This arm carries one motor of a 250 g folding quadcopter. Datum: the hinge axis and the upper face of the hull's lower shoulder plate.

- Hinge: a fixed post, 5.74 mm thick at the bottom of the arm and 5.59 at the top, between plates 8.1 mm apart that reach 9.6 mm from the axis.
- Stops: a wall 7 mm behind the axis when open; after 108° of folding, a wall along the arm's side, 6.7 mm from the axis.
- Motor: axis at 50 mm, seat at 5.55 mm height, three M1.6 screws on a 12 mm circle, bell 18.6 mm across.
- Three 0.8 mm leads pass from the motor up into the shoulder beside the post.
- A leg piece, 9.2 mm wide up to the motor, closes the arm from below with 1.4 mm screws at 26.5 and 34 mm.
- Landing load: 25 N upward, 55 mm out.
- This rotor turns clockwise; its blades carry one pip.
- 100,000 a year, tools without slides.

Landing sets the section: 25 N acts about 46 mm beyond the shoulder plate, or 1.15 N m. I put the whole depth into one ABS moulding, a channel open below, 13.4 mm wide and 8.6 high with 2 mm side walls. Its modulus is an estimated 51 mm³, so it sees about 23 MPa against a yield of 40. The open side also lets it leave the mould and takes the leads.

- A zigzag of ribs under the top resists twisting.
- The hinge sleeve follows the post's taper with 0.15 mm of play. The eye is 8.0 mm high, and the arm's back steps down 0.6 mm to pass under the shoulder.
- A square heel meets the open stop, out to about 7 mm off the axis. Ribs from the sleeve back both stop faces.
- A flared slot, 4.7 mm from the axis, lets the leads rise.
- The motor's cup leaves 0.6 mm round the bell, over a 1.2 mm floor.
- One sunk pip matches the blades.

CAD program (CadQuery, mm):

```python
"""Front left arm. The hinge axis is z and the arm runs out along +x; z = 0 is the ground under the feet, 33.95 below the upper face of the lower shoulder plate."""

import math
import cadquery as cq

WALL, THIN, DRAFT = 1.2, 1.0, 1.0
PIP, PIP_PITCH = 1.2, 2  # one pip on clockwise blades and their arms, two on the others
ARM = 50
SMALL_PILOT = 1.1
SMALL_BOSS = 3.2
CHEST = 30.4
POST_D = 5.8
POST_DRAFT = 0.55
POST_PLAY = 0.15
SLEEVE_D = 7.7
ARM_HALF, ARM_TOP, ARM_BOTTOM, ARM_SEAM, ARM_WALL, HEEL = 6.7, 42, 34, 37, 1.1, 7
TOP_BEVEL, BOTTOM_BEVEL, HEEL_HALF, HEEL_START = 1.5, 0.6, 7.5, -2.3
CHANNEL_HALF = 4.7
EYE_ROOM = 5.5
LEAD_R, LEAD_ANGLE, LEAD_SLOT = 4.7, 110, (1.2, 3.2)  # the motor's leads rise through the eye's top, and swing to either side of the shoulder's line as it folds
ARM_DECK, ARM_STEP = 42.6, (11, 15)  # the arm's back steps down, aslant, to pass under the shoulder
ARM_SCREWS = (26.5, 34)
ARM_SCREW_SEAT = 35.2
PROPS = [(7.2, 5.8), (-6.4, -6.4)]  # where ribs from the hinge sleeve end, behind the faces that meet the stops
BRACES, BRACE_FOOT = [PROPS[0], (20, -5.4), (30.2, 5.4), (37, -5.4)], 38.3  # a zigzag of ribs against twisting
CUP_R, CUP_TOP, WELL_R, MOTOR_Z = 11.2, 45.3, 9.9, 39.5
LEG = (ARM_SEAM, 11.5, 4.1)  # z, to, half width
LEG_BEVEL = 1.4
MOTOR_PCD, MOTOR_SCREW = 12, 1.6  # three M1.6 in the base


def lean(height, degrees=DRAFT):
    return abs(height) * math.tan(math.radians(degrees))


def rect(x0, x1, y0, y1, r=0):
    return [(x0, y0, r), (x1, y0, r), (x1, y1, r), (x0, y1, r)]


def centred(x, y, w, h, r=0):
    return rect(x - w / 2, x + w / 2, y - h / 2, y + h / 2, r)


def bevelled(x0, x1, half, bevel):
    """A rectangle about the x axis with its corners cut off."""
    side = [(x0, half - bevel), (x0 + bevel, half), (x1 - bevel, half), (x1, half - bevel)]
    return [*[(x, -y) for x, y in side], *reversed(side)]


def inset_corners(corners, inset):
    """The corners (x, y, radius) of an outline after every side has moved in by inset."""
    points = [cq.Vector(c[0], c[1]) for c in corners]
    turn = math.copysign(1, sum(a.cross(b).z for a, b in zip(points, points[1:] + points[:1])))
    moved = []
    for k, corner in enumerate(corners):
        u = (points[k] - points[k - 1]).normalized()
        v = (points[(k + 1) % len(points)] - points[k]).normalized()
        point = points[k] + cq.Vector(-u.y - v.y, u.x + v.x) * (turn * inset / (1 + u.dot(v)))
        radius = corner[2] if len(corner) > 2 else 0
        moved.append((point.x, point.y, radius and max(radius - inset * math.copysign(1, u.cross(v).z * turn), 0.4)))
    return moved


def outline(corners, inset=0.0):
    """A closed wire of lines and corner arcs."""
    corners = inset_corners(corners, inset)
    points, bends, edges = [cq.Vector(c[0], c[1]) for c in corners], [], []
    for k, (point, corner) in enumerate(zip(points, corners)):
        u = (points[k - 1] - point).normalized()
        v = (points[(k + 1) % len(points)] - point).normalized()
        half, r = math.acos(u.dot(v)) / 2, corner[2]
        bends.append((
            point + u * (r / math.tan(half)),
            point + (u + v).normalized() * (r / math.sin(half) - r),
            point + v * (r / math.tan(half)),
            r,
        ))
    for bend, after in zip(bends, bends[1:] + bends[:1]):
        if bend[3]:
            edges.append(cq.Edge.makeThreePointArc(*bend[:3]))
        if (after[0] - bend[2]).Length > 1e-5:
            edges.append(cq.Edge.makeLine(bend[2], after[0]))
    return cq.Wire.assembleEdges(edges)


def lofted(sections):
    """A ruled solid through (height, corners, inset)."""
    wires = [outline(corners, inset).moved(cq.Location(cq.Vector(0, 0, z))) for z, corners, inset in sections]
    return cq.Workplane(obj=cq.Solid.makeLoft(wires, True))


def stack(corners, levels):
    """One outline at several (height, inset): draft and bevels in one solid."""
    return lofted([(z, corners, inset) for z, inset in levels])


def drafted(corners, root, tip, degrees=DRAFT, inset=0.0):
    """An outline drawn from root to tip, narrowing on its way."""
    return stack(corners, [(root, inset), (tip, inset + lean(tip - root, degrees))])


def brace(start, end, thick, root, tip):
    """A rib between two places in plan. It has its size at the tip and thickens toward the root."""
    way = cq.Vector(*end) - cq.Vector(*start)
    return (
        drafted(rect(0, way.Length, -thick / 2, thick / 2), tip, root, -0.6)
        .rotate((0, 0, 0), (0, 0, 1), math.degrees(math.atan2(way.y, way.x)))
        .translate((start[0], start[1], 0))
    )


def turned(profile, x=0, y=0):
    """A profile of (radius, height) turned about the upright through x, y."""
    return (
        cq.Workplane("XZ")
        .polyline(profile)
        .close()
        .revolve(360, (0, 0, 0), (0, 1, 0))
        .translate((x, y, 0))
    )


def peg(x, y, d, root, tip, degrees=0.6):
    """A boss, or the pin that cores a hole: d at its tip, thicker at its root."""
    return turned([(0, root), (d / 2 + lean(tip - root, degrees), root), (d / 2, tip), (0, tip)], x, y)


def pilot(x, y, d, mouth, end):
    """The hole for a thread-forming screw, with its lead-in."""
    way = math.copysign(1, end - mouth)
    return turned([(0, mouth - way * 0.01), (d / 2 + 0.2, mouth - way * 0.01), (d / 2, mouth + way * 0.3), (d / 2, end), (0, end)], x, y)


def pips(count, x, z):
    """The mark of a rotor's hand: a row of low cones along x, on a face at about z."""
    return [turned([(0, z - 0.3), (PIP / 2 + 0.1, z - 0.3), (PIP / 2 - 0.2, z + 0.3), (0, z + 0.3)], x + k * PIP_PITCH) for k in range(count)]


ARM_PLAN = [(-HEEL, -ARM_HALF, 0.8), (ARM - 6, -ARM_HALF), (ARM - 6, ARM_HALF), (-HEEL, ARM_HALF, ARM_HALF)]
HEEL_PLAN = [(-HEEL, -HEEL_HALF, 0.6), (HEEL_START, -ARM_HALF - 0.05), (HEEL_START, -3), (-HEEL + 0.01, -3)]
CHANNEL_PLAN = [(WALL - HEEL, -5.8), (-1, -CHANNEL_HALF), (ARM - 6, -CHANNEL_HALF), (ARM - 6, CHANNEL_HALF), (6.5, CHANNEL_HALF), (3.5, EYE_ROOM), (WALL - HEEL, EYE_ROOM, EYE_ROOM)]
CUP_FLOOR = MOTOR_Z - WALL


def beam(face, bevel):
    """The arm's beam, from the mould's parting to its bevelled top or bottom face."""
    knee = face - math.copysign(bevel, face - ARM_SEAM)
    return stack(ARM_PLAN, [(ARM_SEAM, 0), (knee, lean(knee - ARM_SEAM, 1.5)), (face, bevel)])


def arm_step(inset=0.0):
    """What the arm's back gives up to pass under the shoulder."""
    far, near = ARM_STEP
    run = (near - far) / 2
    step = [(-20, -2 * ARM_HALF), (far - run, -2 * ARM_HALF), (near + run, 2 * ARM_HALF), (-20, 2 * ARM_HALF)]
    return drafted(step, ARM_TOP - inset, ARM_DECK + 1, -25, -inset * 0.7)


def channel(inset=ARM_WALL):
    """The room in the beam, open below; a smaller inset reaches into its walls."""
    return drafted(CHANNEL_PLAN, ARM_BOTTOM - 0.5, ARM_DECK - inset, 0.6, (inset - ARM_WALL) / 2).cut(arm_step(inset))


def arm_room(inset=ARM_WALL):
    """The channel and the space under the motor's floor."""
    floor = MOTOR_Z - inset * WALL / ARM_WALL
    return (
        channel(inset)
        .cut(peg(ARM, 0, 2 * (WELL_R + inset), CUP_TOP, floor))
        .union(peg(ARM, 0, 2 * (CUP_R - inset - 0.1), ARM_SEAM - inset, floor, 2))
    )


def sleeve_bore():
    """It follows the post's taper, and has a lead-in below."""
    bottom, top = ARM_BOTTOM, ARM_TOP + 0.01
    r = lambda z: (POST_D + POST_PLAY) / 2 - lean(z - (CHEST + WALL / 2), POST_DRAFT)
    return turned([(0, bottom - 0.01), (r(bottom) + 0.3, bottom - 0.01), (r(bottom + 0.3), bottom + 0.3), (r(top), top), (0, top)])


def lead_slot():
    """Its upper edge is flared, so that the leads bend over it gently."""
    levels = [(ARM_TOP - ARM_WALL - 0.1, 0), (ARM_TOP - 0.4, -0.02), (ARM_TOP + 0.01, -0.3)]
    return stack(centred(LEAD_R, 0, *LEAD_SLOT, 0.5), levels).rotate((0, 0, 0), (0, 0, 1), LEAD_ANGLE)


def arm():
    boss_foot = ARM_SCREW_SEAT + THIN
    z, reach, half = LEG
    body = (
        beam(ARM_DECK, TOP_BEVEL)
        .cut(arm_step())
        .union(beam(ARM_BOTTOM, BOTTOM_BEVEL).cut(peg(ARM, 0, 2 * CUP_R + 0.1, ARM_BOTTOM - 1, ARM_SEAM + 1)))
        .union(drafted(HEEL_PLAN, ARM_SEAM, ARM_TOP, 0.6))
        .union(drafted(HEEL_PLAN, ARM_SEAM, ARM_BOTTOM, 0.6))
        .union(turned([(0, ARM_SEAM), (CUP_R, ARM_SEAM), (CUP_R - 0.15, CUP_TOP - 0.25), (CUP_R - 0.35, CUP_TOP), (0, CUP_TOP)], ARM))
        .union(stack(bevelled(ARM + 5, ARM + reach, half, LEG_BEVEL), [(z, 0), (CUP_TOP - 0.5, 0.45)]))
        .union(lofted([(ARM_DECK - 0.4, rect(ARM - 13, ARM - 6, -5.3, 5.3), 0), (CUP_TOP - 0.6, rect(ARM - 10.6, ARM - 6, -4.4, 4.4), 0)]))
        .cut(peg(ARM, 0, 2 * WELL_R, CUP_TOP + 1, MOTOR_Z))
        .cut(arm_room())
    )

    # Props and braces, which leave room under them for the leads; hinge sleeve, screw bosses, and holes for the motor's screws, shaft and leads
    props = [brace((0, 0), prop, 1.2, ARM_DECK, foot) for prop, foot in zip(PROPS, (BRACE_FOOT, ARM_BOTTOM + BOTTOM_BEVEL))]
    braces = [brace(a, b, 0.9, ARM_DECK, BRACE_FOOT) for a, b in zip(BRACES, BRACES[1:])]
    room = channel(ARM_WALL / 2)
    ribs = cq.Workplane().newObject([shape.intersect(room).val() for shape in (*props, *braces)])
    body = (
        body.union(ribs)
        .union(peg(0, 0, SLEEVE_D, ARM_TOP - 0.5, ARM_BOTTOM))
        .cut(sleeve_bore())
        .cut(lead_slot())
    )
    for x in ARM_SCREWS:
        body = body.union(peg(x, 0, SMALL_BOSS, ARM_DECK - 0.5, boss_foot))
    for x in ARM_SCREWS:
        body = body.cut(pilot(x, 0, SMALL_PILOT, boss_foot, boss_foot + 5))

    under_floor = cq.Workplane("XY", origin=(ARM, 0, CUP_FLOOR - 0.5))
    through = WALL + 1.5
    screws = under_floor.polarArray(MOTOR_PCD / 2, 0, 360, 3).circle((MOTOR_SCREW + 0.2) / 2).extrude(through)
    shaft = under_floor.circle(5 / 2).extrude(through)
    leads = under_floor.center(-7.6, 0).rect(4, 3.6).extrude(through).edges("|Z").fillet(0.6)
    return body.cut(screws).cut(shaft).cut(leads)


count = 1

result = arm()
for pip in pips(count, ARM - 14.5 - (count - 1) * PIP_PITCH, ARM_DECK):
    result = result.cut(pip)
```
